We hold glass laminates by their edges in plastic jaws. The jaws have to hang below a moving rail, and this part connects the two.

The rail is a 30 mm square aluminium profile with a 6 mm T-slot along the middle of its inner face; take that slot's centreline as datum. The glass's underside lies 84 mm below it. The jaw is 100 mm long and 42 mm high, with four M5 threads in its back, 70 mm apart along the rail and 28 mm in height. Its groove starts 13 mm above its lower edge.

Jaws must be adjustable by at least 4 mm up and down, so that all grooves on a rail line up. With the laminate upright, one jaw is pushed against the rail's side with up to 176 N at the groove. Dry hall, 400 a year.

The push at the groove acts 66 mm below the rail's lower edge, which gives 11.6 N m. A flat plate 100 mm wide and 5 mm thick sees 28 MPa and gives about 0.2 mm, so it needs no rib or bend. 6061-T6 keeps the moving rail light.

The plate is 112 mm high and needs only laser cutting. Its lower edge is level with the jaw's, and four 5.5 mm holes match the jaw's threads. Near the top are three upright slots, 22 x 6.6 mm, at 38 mm pitch. M6 screws in the outer two clamp the plate to the T-slot; the middle one stays free. From the nominal height the plate can drop 4.7 mm or rise 10.7 mm, which covers the adjustment. It can also slide along the rail.

CAD program (FreeCAD, mm):

```python
"""Claw plate. From the middle of its lower edge."""

import FreeCAD as App
import Part
from FreeCAD import Vector

SIDES = (-1, 1)
CLEAR = {4: 4.5, 5: 5.5, 6: 6.6, 8: 9, 10: 11, 12: 13.5, 16: 17.5}
SERIES_30 = (30, 6.2, 3, 15, 5.3, 9.2, 5, 4, 2)
CLAW_CELL = SERIES_30[0]
CLAW_RAIL_Z = 1742
CLAW_PLATE = (100, 112, 5)
CLAW_SLOTS = 38
CLAW_LOW = CLAW_RAIL_Z + CLAW_CELL / 2 - CLAW_PLATE[1]
JAW = (100, 35, 42)
JAW_HOLES = (70, 28)


def grid(dx, dy, z=0, about=(0, 0)):
    """The four corners of a hole pattern."""
    return [Vector(about[0] + i * dx / 2, about[1] + j * dy / 2, z) for i in SIDES for j in SIDES]


def slot(x, y, length, width, depth):
    """An upright slot about (x, y), from z = 0 up."""
    r = width / 2
    s = length / 2 - r
    a, b = Vector(x + r, y - s, 0), Vector(x + r, y + s, 0)
    c, d = Vector(x - r, y + s, 0), Vector(x - r, y - s, 0)
    outline = Part.Wire([
        Part.LineSegment(a, b).toShape(),
        Part.Arc(b, Vector(x, y + length / 2, 0), c).toShape(),
        Part.LineSegment(c, d).toShape(),
        Part.Arc(d, Vector(x, y - length / 2, 0), a).toShape(),
    ])
    return Part.Face(outline).extrude(Vector(0, 0, depth))


def holes(d, points, depth):
    return [Part.makeCylinder(d / 2, depth, p) for p in points]


w, h, t = CLAW_PLATE
plate = Part.makeBox(w, h, t, Vector(-w / 2, 0, 0))
corners = [e for e in plate.Edges if abs(e.CenterOfMass.z - t / 2) < 1e-6]
plate = plate.makeFillet(2, corners)

slot_y = CLAW_RAIL_Z - CLAW_LOW - 3
cutters = [slot(i * CLAW_SLOTS, slot_y, 22, CLEAR[6], t) for i in (-1, 0, 1)]
cutters += holes(CLEAR[5], grid(*JAW_HOLES, 0, (0, JAW[2] / 2)), t)

result = plate.cut(cutters)
Part.show(result)
```
